- Open box that carries the gears and motor of a small 22 V gear motor. It hangs from its cover.
- Datum: centre of the joint face; x toward the output, depths from the joint.
- Cover: 93.5 × 67 mm, corners R14, the one at +x −y R16.5. M4 screws at (±39.3, ±24); 3 mm dowels at (−30.3, 29.4) and (30.3, −29.4), 2.8 deep.
- Output bush at (15.5, 0): body 10 × 4, flange 18 seated at 13.3.
- Fixed 3 mm gear pins: (−23.8, −11.8), thrust face at 12.6, pin end at 18.6; (−8.6, −15.4), face at 11.6, end at 16.7. The cover holds their other ends.
- Motor at (−15.5, 0): face 63 across at 19.4, pilot 18 × 2, M4 screws from inside on radius 20 at −30°, 60° and 150°.
- Gears: 46.2 mm on the output axis, up to 25.6 on the pins.
- Stall: up to 240 N on the first pin, 500 N on the second.
- Grease, 60 °C. 50,000 a year.

The box needs many accurate seats at different depths, 50,000 times a year. Zinc die casting gives the thin shell and all the bosses in one shot. The joint, thrust faces and holes are then machined in one set-up, because they set the gear centres and the end play.

The side walls are 2.2 mm at the joint and the floor is 2 mm, with draft toward the joint. A 2 mm floor can't hold a pin, so each pin has its own boss. The first is held over 6 mm and the second over 5.1 mm. The cover holds the other ends, so the pins aren't left to stand as cantilevers. Even if the housing took all 500 N, the mean pressure in the second seat would be 500 / (3 × 5.1) = 33 MPa, which zinc bears. A 2.4 mm hole under each reamed seat leaves a step that stops the pin at its depth.

The bush stands on a 17 mm boss that backs its flange. Outside bosses give the cover screws 6.6 mm of thread depth, where the flange alone has 2.4 mm.

The part in build123d (millimetres):

```python
"""Gear housing. z = 0 is the joint face, and z runs toward the motor.

Names that end in _Z are depths from the cover's outer face, 2.8 mm before the joint: 2.3 of cover and 0.5 of gasket.
"""

import math
from build123d import *

def polar(radius, angle, centre=(0, 0)):
    return centre[0] + radius * math.cos(math.radians(angle)), centre[1] + radius * math.sin(math.radians(angle))


def heading(start, end):
    return math.degrees(math.atan2(end[1] - start[1], end[0] - start[0]))


def slope(angle):
    return math.tan(math.radians(angle))


MODULE_1, PINION_1, WHEEL_1 = 0.6, 10, 37
MODULE_2, PINION_2, WHEEL_2 = 0.5, 12, 50
MODULE_3, PINION_3, WHEEL_3 = 1.0, 12, 45
SHIFT = 0.4  # profile shift: plus on the pinions, minus on the steel wheels, none on the plastic wheel
MESH_ROOM = 0.12  # added to each centre distance, in modules, for moulded and sintered teeth
CENTRES_1 = MODULE_1 * ((PINION_1 + WHEEL_1) / 2 + SHIFT + MESH_ROOM)
CENTRES_2 = MODULE_2 * ((PINION_2 + WHEEL_2) / 2 + MESH_ROOM)
CENTRES_3 = MODULE_3 * ((PINION_3 + WHEEL_3) / 2 + MESH_ROOM)
OUTPUT = (15.5, 0)
MOTOR = (-15.5, 0)
SECOND = polar(CENTRES_3, 212.5, OUTPUT)  # axis of the second gear pin
SPAN = math.dist(MOTOR, SECOND)
FOLD = math.degrees(math.acos((CENTRES_1**2 + SPAN**2 - CENTRES_2**2) / (2 * CENTRES_1 * SPAN)))
FIRST = polar(CENTRES_1, heading(MOTOR, SECOND) - FOLD, MOTOR)
DRAFT_LONG, DRAFT_POCKET, DRAFT_SHORT, DRAFT_CORE = 1.2, 2, 3, 5
BLEND = 0.8  # inside corners
STOCK = 0.4  # left on faces that are machined
LEAD_IN = 0.3
BOX_L, BOX_W, BOX_R = 93.5, 67, 14
CUT_BACK_R = 16.5  # the corner at +x -y
SCREWS = [(x, y) for x in (-39.3, 39.3) for y in (-24, 24)]
DOWELS = [(-30.3, 29.4), (30.3, -29.4)]  # on a diagonal
M4 = 4
M4_PITCH = 0.7
M4_CLEAR = 4.5
PIN_PRESS = 2.98
GEAR_PIN_L, DOWEL_L = 20, 6
FIRST_PIN_Z, SECOND_PIN_Z, DOWEL_Z = 1.4, -0.5, -0.4
PIN_ROOM = 0.6  # blind holes are drilled this much past their pins
PIN_STOP_D = 2.4  # the drilled hole under each reamed seat of the housing: the pin is pressed down to that step
COVER_T = 2.3
PAD_D, PAD_Z = 6.4, 3.7  # pads round the gear pins
GASKET_T = 0.5
JOINT_Z = COVER_T + GASKET_T
HOUSING_H, FLANGE_T, WALL, FLOOR_T = 19.4, 2.4, 2.2, 2
BODY_L, BODY_W, BODY_R = 85.8, 64.6, 26.5  # at the joint face
BACK_Z = JOINT_Z + HOUSING_H
FLOOR_Z = BACK_Z - FLOOR_T
EAR_D, EAR_H = 7.4, 6.6  # bosses of the cover screws
DOWEL_BOSS_D, DOWEL_BOSS_H = 4.8, 4.3
REAR_BOSS_D, FIRST_BOSS_D = 17, 7
PILOT_D = 18
MOTOR_SCREW_R, MOTOR_SCREW_ANGLES = 20, (-30, 60, 150)  # three places of a square, which clock the motor
SHIM_T, END_PLAY, WHEEL_GAP = 0.3, 0.2, 0.7  # end play on each side; a thicker or thinner shim sets it
WHEEL_2_W = 4
WHEEL_3_W = 5
CLUSTER_Z = PAD_Z + SHIM_T + END_PLAY
WHEEL_3_Z = CLUSTER_Z + WHEEL_2_W + WHEEL_GAP
SECOND_L = WHEEL_2_W + WHEEL_GAP + WHEEL_3_W
FIRST_TEETH_L = 5.7
FIRST_HUB_L = 5
FIRST_L = FIRST_TEETH_L + FIRST_HUB_L
FIRST_PAD_Z = CLUSTER_Z + FIRST_L + END_PLAY + SHIM_T
SECOND_PAD_Z = CLUSTER_Z + SECOND_L + END_PLAY + SHIM_T
PIN_SEATS = [  # in the housing: axis, and the depths of mouth, stop and drilled hole
    *((at, JOINT_Z, DOWEL_Z + DOWEL_L, DOWEL_Z + DOWEL_L + PIN_ROOM) for at in DOWELS),
    (SECOND, SECOND_PAD_Z, SECOND_PIN_Z + GEAR_PIN_L, SECOND_PIN_Z + GEAR_PIN_L + PIN_ROOM),
    (FIRST, FIRST_PAD_Z, FIRST_PIN_Z + GEAR_PIN_L, BACK_Z + PIN_ROOM)]
BUSH_FLANGE_T = 2
REAR_BUSH_D, REAR_BUSH_L = 10, 6
REAR_SEAT_Z = WHEEL_3_Z + WHEEL_3_W + END_PLAY + BUSH_FLANGE_T
REAR_BORE_Z = REAR_SEAT_Z + REAR_BUSH_L - BUSH_FLANGE_T + 0.5
THRUST_FACES = [(FIRST, FIRST_PAD_Z, FIRST_BOSS_D), (SECOND, SECOND_PAD_Z, PAD_D), (OUTPUT, REAR_SEAT_Z, REAR_BOSS_D)]  # in the housing, faced with its joint
BASE = (Align.CENTER, Align.CENTER, Align.MIN)
TOP = (Align.CENTER, Align.CENTER, Align.MAX)


def section(*points, radius=0):
    """Half section (radius, z) of a round piece, to be revolved about z; radius rounds its corners."""
    with BuildSketch(Plane.XZ) as sketch:
        with BuildLine():
            if radius:
                FilletPolyline(*points, radius=radius, close=True)
            else:
                Polyline(*points, close=True)
        make_face()
    return sketch.sketch


def rounded(corners):
    """The face inside corners (x, y, radius)."""
    with BuildSketch() as sketch:
        with BuildLine():
            FilletPolyline(*(c[:2] for c in corners), radius=[c[2] for c in corners], close=True)
        make_face()
    return sketch.sketch


def stud(diameter, height, blend=BLEND, edge=0.4, draft=DRAFT_SHORT):
    """A drafted boss on z = 0, blended into the face that it stands on; diameter is at its top."""
    foot = diameter / 2 + height * slope(draft)
    with BuildPart() as boss:
        outline = [(0, -0.2), (foot + blend, -0.2), (foot + blend, 0), (foot, 0), (diameter / 2, height), (0, height)]
        revolve(section(*outline, radius=[0, 0, 0, blend, edge, 0]), Axis.Z)
    return boss.part


def seat(diameter, depth, lead=LEAD_IN):
    """The room of a flat-bottomed hole from z = 0 along z, with a chamfer at its mouth."""
    with BuildPart() as hole:
        revolve(section((0, 0), (diameter / 2 + lead, 0), (diameter / 2, lead), (diameter / 2, depth), (0, depth)), Axis.Z)
    return hole.part


def box_corners(inset=0.0):
    """Corners (x, y, radius) of cover, gasket and flange."""
    x, y = BOX_L / 2 - inset, BOX_W / 2 - inset
    return [(-x, -y, BOX_R - inset), (x, -y, CUT_BACK_R - inset), (x, y, BOX_R - inset), (-x, y, BOX_R - inset)]


def housing_casting():
    floor = FLOOR_Z - JOINT_Z
    with BuildPart() as pocket:
        with BuildSketch(Plane.XY.offset(-STOCK)):
            RectangleRounded(BODY_L - 2 * WALL, BODY_W - 2 * WALL, BODY_R - WALL)
        extrude(amount=floor + STOCK, taper=DRAFT_POCKET)
        fillet(pocket.edges().group_by(Axis.Z)[-1], BLEND)
    with BuildPart() as housing:
        with BuildSketch():
            RectangleRounded(BODY_L, BODY_W, BODY_R)
        extrude(amount=HOUSING_H, taper=DRAFT_LONG)
        fillet(housing.edges().group_by(Axis.Z)[-1], 0.5)
        with BuildSketch(Plane.XY.offset(-STOCK)):
            add(rounded(box_corners()))
        extrude(amount=FLANGE_T + STOCK, taper=DRAFT_SHORT)
        fillet(housing.edges().filter_by_position(Axis.Z, FLANGE_T - 0.01, FLANGE_T + 0.01), 0.5)
        with Locations(*((*at, FLANGE_T) for at in SCREWS)):
            add(stud(EAR_D, EAR_H - FLANGE_T))
        with Locations(*((*at, FLANGE_T) for at in DOWELS)):
            add(stud(DOWEL_BOSS_D, DOWEL_BOSS_H - FLANGE_T, blend=0.4, draft=DRAFT_CORE))
        add(pocket.part, mode=Mode.SUBTRACT)
        with Locations(Location((*OUTPUT, floor), (180, 0, 0))):
            add(stud(REAR_BOSS_D, FLOOR_Z - REAR_SEAT_Z + STOCK, edge=0.2))
        with Locations(Location((*SECOND, floor), (180, 0, 0))):
            add(stud(PAD_D, FLOOR_Z - SECOND_PAD_Z + STOCK, blend=0.5, edge=0.2, draft=DRAFT_POCKET))
        with Locations(Location((*FIRST, floor), (180, 0, 0))):
            add(stud(FIRST_BOSS_D, FLOOR_Z - FIRST_PAD_Z + STOCK, edge=0.2))
        with BuildSketch(Plane.XY.offset(-STOCK)):  # cored for the cover screws
            with Locations(*SCREWS):
                Circle((M4 - M4_PITCH - STOCK / 2) / 2)
        extrude(amount=EAR_H - 1, taper=DRAFT_POCKET, mode=Mode.SUBTRACT)
        with BuildSketch(Plane.XY.offset(REAR_SEAT_Z - STOCK - JOINT_Z)):  # cored for the rear bush
            with Locations(OUTPUT):
                Circle(REAR_BUSH_D / 2 - STOCK / 2)
        extrude(amount=REAR_BORE_Z - REAR_SEAT_Z + STOCK, taper=DRAFT_SHORT, mode=Mode.SUBTRACT)
        with BuildSketch(Plane.XY.offset(floor)):  # cored for the motor's pilot
            with Locations(MOTOR):
                Circle(PILOT_D / 2 - STOCK / 2)
        extrude(amount=FLOOR_T, taper=DRAFT_CORE, mode=Mode.SUBTRACT)
    return housing.part


with BuildPart() as housing:
    add(housing_casting())
    split(bisect_by=Plane.XY)  # faced joint
    for at, depth, diameter in THRUST_FACES:
        with Locations((*at, depth - JOINT_Z)):
            Cylinder(diameter / 2 + 1, 2 * STOCK, align=TOP, mode=Mode.SUBTRACT)
    with Locations(*SCREWS):
        Cylinder(M4 / 2, EAR_H, align=BASE, mode=Mode.SUBTRACT)
    for at, mouth, stop, drilled in PIN_SEATS:
        with Locations((*at, mouth - JOINT_Z)):
            add(seat(PIN_PRESS, stop - mouth), mode=Mode.SUBTRACT)
            Cylinder(PIN_STOP_D / 2, drilled - mouth, align=BASE, mode=Mode.SUBTRACT)
    with Locations((*OUTPUT, REAR_SEAT_Z - JOINT_Z)):
        add(seat(REAR_BUSH_D, REAR_BORE_Z - REAR_SEAT_Z), mode=Mode.SUBTRACT)
    with Locations((*MOTOR, HOUSING_H)):
        Cylinder(PILOT_D / 2, FLOOR_T, align=TOP, mode=Mode.SUBTRACT)
        with Locations(*(polar(MOTOR_SCREW_R, a) for a in MOTOR_SCREW_ANGLES)):
            Cylinder(M4_CLEAR / 2, FLOOR_T, align=TOP, mode=Mode.SUBTRACT)

result = housing.part
```
